Over the stock table of a lathe loader hangs a guard cage, 465 mm deep and 472 mm high, and this panel closes one end of it. The cage's front and back sheets, 1.5 mm steel, butt against the panel's inner face along its two upright edges. Their own top and bottom flanges reach up to 40 mm in from those edges. A gripper moves 3 kg steel discs of 120 mm diameter inside; a lost disc must stay in, and the operator must see the table. Expect coolant mist and chips. One is needed per loader, 150 a year.

A lost disc has to meet metal while the view stays open, so the panel has 36 square holes of 40 mm at 70 mm pitch, six by six, with 30 mm webs. The 120 mm disc can't pass. The operator's reach sets the size of the holes: behind square holes of over 40 mm, ISO 13857 asks for 850 mm to moving parts, and the loader's arm comes within 244 mm of this panel. For holes of 40 mm, 200 mm is enough.

It is laser-cut from 1.5 mm DC01, folded, welded to its neighbours and painted with them.

The upright edges stay flat, because the front and back sheets are welded there. Top and bottom edges are free, and 22 mm lips stiffen them. Each lip is 377 mm long and begins 44 mm from the upright edges, 4 mm clear of the neighbours' flanges. Reliefs run 2 mm past the ends of each bend, so that the sheet doesn't tear there.

The model, in CadQuery:

```python
"""Cage end."""

import cadquery as cq

SHEET, SHEET_R = 1.5, 2
MESH_PITCH = 70
MESH_HOLE = 40  # the most that keeps an operator's reach under 200
CAGE_HOLE_R = 6
NARROW_LIP = 22
WIDE_LIP = 40
CAGE_D = 465
CAGE_H = 472
CAGE_END_MESH = (6, 6)


def perforate(panel, counts, corner, pitch=MESH_PITCH):
    hole = cq.Workplane().box(MESH_HOLE, MESH_HOLE, SHEET + 2).edges("|Z").fillet(corner).val()
    holes = cq.Workplane().rarray(pitch, MESH_PITCH, *counts).eachpoint(lambda loc: hole.moved(loc))
    return panel.cut(holes)


def channel(length, height, lip):
    outside = (
        cq.Workplane()
        .box(length, height, lip, centered=(True, True, False))
        .edges("|X and <Z")
        .fillet(SHEET_R + SHEET)
    )
    inside = (
        cq.Workplane(origin=(0, 0, SHEET))
        .box(length, height - 2 * SHEET, lip, centered=(True, True, False))
        .edges("|X and <Z")
        .fillet(SHEET_R)
    )
    return outside.cut(inside)


def make_cage_end():
    lip_l, relief = CAGE_D - 2 * (WIDE_LIP + 4), 2
    # bend reliefs
    reliefs = (
        cq.Workplane()
        .rarray(1, CAGE_H, 1, 2)
        .rect(lip_l + 2 * relief, 2 * (SHEET + SHEET_R + relief))
        .extrude(SHEET)
    )
    panel = (
        cq.Workplane()
        .rect(CAGE_D, CAGE_H)
        .extrude(SHEET)
        .cut(reliefs)
        .union(channel(lip_l, CAGE_H, NARROW_LIP))
    )
    return perforate(panel, CAGE_END_MESH, CAGE_HOLE_R)


result = make_cage_end()
```
